- Lines a rigid metal cuff that pushes on the shin just below the knee.
- Datum: the leg's axis at the cuff; angles from the outer side of the leg, 90 at the back, 270 in front.
- Cuff shell: inside radius 62.5 from 250 to 314 degrees, then a bend onto a flat 62.5 mm out, which runs back along the leg's outer side. It is 56 high at the front, and 39 at its inner tip. On the flat its upper edge falls away toward the rear, from 28 above the shell's middle at 8 mm ahead of the axis to 1.5 below it at the rear edge, 24 mm behind the axis. That keeps a finger's width, 25 mm, from the thigh's parts at full flexion.
- It has a window about 31 × 24 mm, a fork 24 high and about 29 deep that opens its inner tip, and three flush screw heads on the flat, which hold it to the leg's strut.
- At the flat's rear edge a webbing back strap loops through a slot, and leads in round the calf.
- Beyond the tip, a leather strap and laces carry on round the leg.
- Legs 330 to 390 mm round, in trousers.
- Push: 367 N at the peak.
- Sweat and rain; wiped between wearers.
- 2,000 a year, for left and right legs.

The pad must spread 367 N and hide every edge. The backed area in front is roughly 65 × 50 mm less the window and the fork, so the peak pressure is about 0.2 MPa. That calls for firm foam; I use 5 mm, which leaves a radius of 57.5, or 361 mm round, in the middle of the range.

It is die-cut flat and bonded in, so the shell gives it its curve, and the back strap turns its outer end in.

- **Inner end:** it runs on to 205 degrees, some 45 past the metal tip, so neither tip nor laces press on the leg.
- **Outer end:** it lies on the flat for 18 mm, then turns in by 35 degrees to follow the calf, and the leg meets foam before the shell's rear edge.
- **Height:** 59, so with its lower edge level with the shell's it stands 3 above the shell's upper edge in front. Toward the inner end it narrows to 43, as the shell does.
- **Upper rear corner:** it falls away with the shell's edge (`CUFF_ROOT`), 1.5 above it. At full height the corner would stand some 32 above the metal with nothing behind it, and at full flexion it would come within 10 mm of the thigh's parts, where the shell keeps 25 for a finger. Cut so, the foam too keeps 25 from the cover on the thigh's strut; 3 above, as in front, would leave 24. Square to the slope the foam passes the metal by as little as 0.8, so the pad is set by this edge when it is bonded in.

The cut corner gives the pad a left and a right, but one die serves both legs: the blank is turned over for the other leg, so the foam's two faces must be alike and the glue goes on after cutting.

CAD program (CadQuery, mm):

```python
"""Shin pad of the left leg; the right one is its mirror image. Origin on the leg's axis at the pad's middle height, which lies 1.5 above the shell's middle; x outward, y back, z up."""

from math import cos, radians, sin, tan
import cadquery as cq

ROLL = 8
CUFF_R, CUFF_T, CUFF_H, CUFF_PAD = 66.5, 4, 56, 5  # the radius is the shell's outside
CUFF_ROUND = (250, 314)
CUFF_ROOT = [(-8, 28), (0.5, 14), (10, 5), (24, -1.5), (24, -28)]  # its rear edge keeps a finger's width from the thigh at full flexion
CUFF_STRAP_H = 43
SHIN_PAD_END = 205
SHIN_PAD_Z = 1.5


def polar(r, angle, centre=(0, 0)):
    return centre[0] + r * cos(radians(angle)), centre[1] + r * sin(radians(angle))


top = CUFF_H / 2 + SHIN_PAD_Z
outside = CUFF_R - CUFF_T  # the pad's outside lies against the shell's inside
bend = ROLL * CUFF_T
turn = 360 - CUFF_ROUND[1]
flat = (outside - bend) * tan(radians(turn / 2))
front = (outside - bend, -flat)
rear = (outside - bend, 18 - flat)

# the pad's outline, filled up to a chord
blank = (
    cq.Workplane("XY")
    .moveTo(*polar(bend, 35, rear))
    .threePointArc(polar(bend, 35 / 2, rear), polar(bend, 0, rear))
    .lineTo(*polar(bend, 0, front))
    .threePointArc(polar(bend, -turn / 2, front), polar(bend, -turn, front))
    .lineTo(*polar(outside, CUFF_ROUND[1]))
    .threePointArc(polar(outside, (CUFF_ROUND[1] + SHIN_PAD_END) / 2), polar(outside, SHIN_PAD_END))
    .close()
    .extrude(top, both=True)
)

# it narrows with the shell
narrowing = (
    cq.Workplane("YZ")
    .polyline([(-CUFF_R, CUFF_STRAP_H / 2), (0, CUFF_STRAP_H / 2), (25, top), (-CUFF_R, top)])
    .close()
    .extrude(2 * CUFF_R)
    .rotate((0, 0, 0), (0, 0, 1), 235)
)
blank = blank.cut(narrowing).cut(narrowing.mirror("XY"))

# its upper rear corner falls away with the shell's edge, and lies SHIN_PAD_Z above it
corner = (
    cq.Workplane("YZ")
    .polyline([(CUFF_ROOT[0][0], top), *CUFF_ROOT[1:-1], (CUFF_ROOT[-1][0], top)])
    .close()
    .extrude(2 * CUFF_R, both=True)
)
blank = blank.cut(corner)

# the outer faces, thickened inward
outer = [
    f
    for f in blank.faces().vals()
    if f.geomType() == "CYLINDER" or f.normalAt().dot(f.Center()) > outside - CUFF_PAD
]
result = cq.Workplane("XY").newObject([f.thicken(-CUFF_PAD) for f in outer]).combine()
```
